Please design the floor of the cabinet of a packaging machine that weighs up to 130 kg and is rolled about on four castors.

Measure x from the centreline and y back from the cabinet's front face. The side sheets stand 507.6 mm apart inside, and the front sheet's inner face is at y 1.2. A thin rear cover lies on the plane y 683.8, and its lower edge needs backing.

- Castors: at x ±212, y 52 and 631, each with four M8 bolts, 60 mm apart in x and 80 mm in y. A tapped steel plate, 82 x 100 mm, lies on the floor over each.
- Transformer, 10 kg: M6 bolts from below at x ±45, y 355 and 445, through two cross angles that carry its weight.
- A spare pack tool is stowed here. Its two 6 mm dowels point down at x -128, y 100 and 310.

Dry hall with card dust; 300 a year.

The heavy loads on this floor all have their own steel: plates over the castors and angles under the transformer. The sheet only has to join them and close the cabinet, so 1.5 mm DC01 does. It is laser-cut with all its holes, folded once, welded in and powder coated with the body.

It fills the space between the side sheets, 507.6 mm, and starts behind the front sheet. At the rear a 25 mm flange turns up, with its outer face at y 683.8, where it backs the cover's lower edge and stiffens the sheet's free edge. The flange is only 340 mm wide. The castor plates start at x 171 and reach back to y 681, past the start of the bend at 680.8, so it stops 1 mm short of them.

The sixteen castor holes are 9 mm and the transformer's four are 6.6 mm. Two more of 6.6 mm take the stowed tool's dowels, so that it lies flat and cannot slide when the machine is rolled.

The part in build123d (millimetres):

```python
"""Floor."""

from build123d import *

WIDTH, DEPTH = 510, 685
SKIN, BEND_R = 1.2, 1.2  # sheet of the skin and its inner bend radius
FLOOR_T = 1.5
Z_BASE = 125  # underside of the body
REAR_FLANGE = 25
X_IN = WIDTH / 2 - SKIN  # inner face of a side
Y_BACK = DEPTH - SKIN  # the face that the rear covers lie on
Y_END = Y_BACK - SKIN - BEND_R  # where the side sheets' rear bend starts
Z_FLOOR = Z_BASE + FLOOR_T
CASTOR_X = 212
CASTOR_Y = (52, 631)
CASTOR_HOLES = [(x, y) for x in (-30, 30) for y in (-40, 40)]
PAD_W = 82
CASTORS = [(s * CASTOR_X, y) for y in CASTOR_Y for s in (-1, 1)]
MOULD_D = 280
MOULD_FRONT = 125
Y_STOWED = 205
DOWEL_D = 6
DOWELS = [(x, 143) for x in (-105, 105)]
STACK = 60
Y_TRANSFORMER = 400
CLAMP_HOLE_X = 45
CLAMP_HOLE_Y = 15
CLEAR = {3: 3.4, 4: 4.5, 5: 5.5, 6: 6.6, 8: 9, 10: 11, 12: 13.5}
CUT = Mode.SUBTRACT
MIDDLE = [(0, 0)]


def block(x0, x1, y0, y1, z0, z1, mode=Mode.ADD):
    with Locations(((x0 + x1) / 2, (y0 + y1) / 2, (z0 + z1) / 2)):
        Box(abs(x1 - x0), abs(y1 - y0), abs(z1 - z0), mode=mode)


def boss(d, z0, z1, at=MIDDLE, on=Plane.XY, mode=Mode.ADD):
    with Locations(*[on.location * Pos(x, y, (z0 + z1) / 2) for x, y in at]):
        Cylinder(d / 2, abs(z1 - z0), mode=mode)


def drill(d, at=MIDDLE, z0=-2000, z1=2000, on=Plane.XY):
    boss(d, z0, z1, at, on, CUT)


def around(at, places):
    return [(at[0] + x, at[1] + y) for x, y in places]


def folded(points, t, r, on):
    """Section of a bent sheet: points run along one face, the metal lies to their left, r is the inner radius."""
    face = [Vector(*p) for p in points]
    ways = [(b - a).normalized() for a, b in zip(face, face[1:])]
    lefts = [Vector(-w.Y, w.X) for w in ways]
    other = [p + (a + b) * (t / (1 + a.dot(b))) for p, a, b in zip(face, lefts[:1] + lefts, lefts + lefts[-1:])]
    section = Face(Wire.make_polygon(face + other[::-1]))
    for k in range(1, len(face) - 1):
        radii = (r + t, r) if ways[k - 1].cross(ways[k]).Z > 0 else (r, r + t)
        for corner, radius in zip((face[k], other[k]), radii):
            section = section.fillet_2d(radius, [section.vertices().sort_by_distance(corner)[0]])
    return on * section


def point(place, x=0, y=0, z=0):
    return list((place * Pos(x, y, z)).position)


def transformer_feet():
    return [(s * CLAMP_HOLE_X, Y_TRANSFORMER + v * (STACK / 2 + CLAMP_HOLE_Y)) for v in (-1, 1) for s in (-1, 1)]


MOULD = Pos(MOULD_D / 2 - MOULD_FRONT, Y_STOWED, Z_FLOOR) * Rot(0, 0, 90)

with BuildPart() as floor:
    block(-X_IN, X_IN, SKIN, Y_BACK - 2 * FLOOR_T, 0, FLOOR_T)
    extrude(folded([(Y_END - 10, 0), (Y_BACK, 0), (Y_BACK, REAR_FLANGE)], FLOOR_T, FLOOR_T, Plane.YZ), amount=CASTOR_X - PAD_W / 2 - 1, both=True)
    drill(CLEAR[8], [p for c in CASTORS for p in around(c, CASTOR_HOLES)])
    drill(CLEAR[6], transformer_feet())
    drill(CLEAR[DOWEL_D], [point(MOULD, *at)[:2] for at in DOWELS])  # for the dowels of the stowed mould

result = floor.part
```
